An ultraviolet spectrometer on a spacecraft has two boxes joined by two parallel light tubes. The tubes need tying together, front and back, so that they shake as one. You are designing that tie; two a year.

Measure from the midpoint between the tubes, halfway up. The tubes' crowns are lines at x = -140 and +140 mm, both touching the same flat plane. Each crown has 4.1 mm holes at y = -435, -145, +145 and +435 mm, for 4 mm rivets. The tubes' end plates stand 912.6 mm apart.

The tubes weigh about 6 kg each and see 10 g sideways at launch. Every gram saved is welcome.

The load is small: two tubes at 10 g make about 1.2 kN, and sixteen rivets in the two ties share it at under 80 N each. What counts is shear stiffness in the plane, and a flat sheet gives that without joints of its own.

It is 3.04 mm 5052 aluminium, laser-cut with all its holes, 300 mm wide and 911.6 mm long. That leaves 10 mm of edge outside the rivet lines and 0.5 mm free at each end plate.

Four 120 mm holes at 226 mm pitch run down the middle and take out 0.37 kg, a sixth of the sheet. Between them stay bridges 106 mm high, which carry the shear from tube to tube, and 78 mm of sheet remains beside each hole up to the rivet holes.

The model, in CadQuery:

```python
"""SUMER web."""

import cadquery as cq

SHEET = 3.04
PLATE = 12.7
SUMER_ROW = 106
SUMER_BOXES = {"lower": (2088, 4), "upper": (3450, 5)}  # foot, rows
TUBE_X = 140
WEB_HOLE = 120
WEB_PITCH = 226
WEB_WIDTH = 300
WEB_RIVETS = 290
TUBE_Z0 = SUMER_BOXES["lower"][0] + SUMER_BOXES["lower"][1] * SUMER_ROW
TUBE_LENGTH = SUMER_BOXES["upper"][0] - TUBE_Z0

web = (
    cq.Workplane("XY")
    .rect(WEB_WIDTH, TUBE_LENGTH - 2 * PLATE - 1)
    .extrude(SHEET)
    .faces(">Z")
    .workplane()
    .rarray(1, WEB_PITCH, 1, 4)
    .hole(WEB_HOLE)
    .faces(">Z")
    .workplane()
    .rarray(2 * TUBE_X, WEB_RIVETS, 2, 4)
    .hole(2 * 2.05)
)

result = web
```
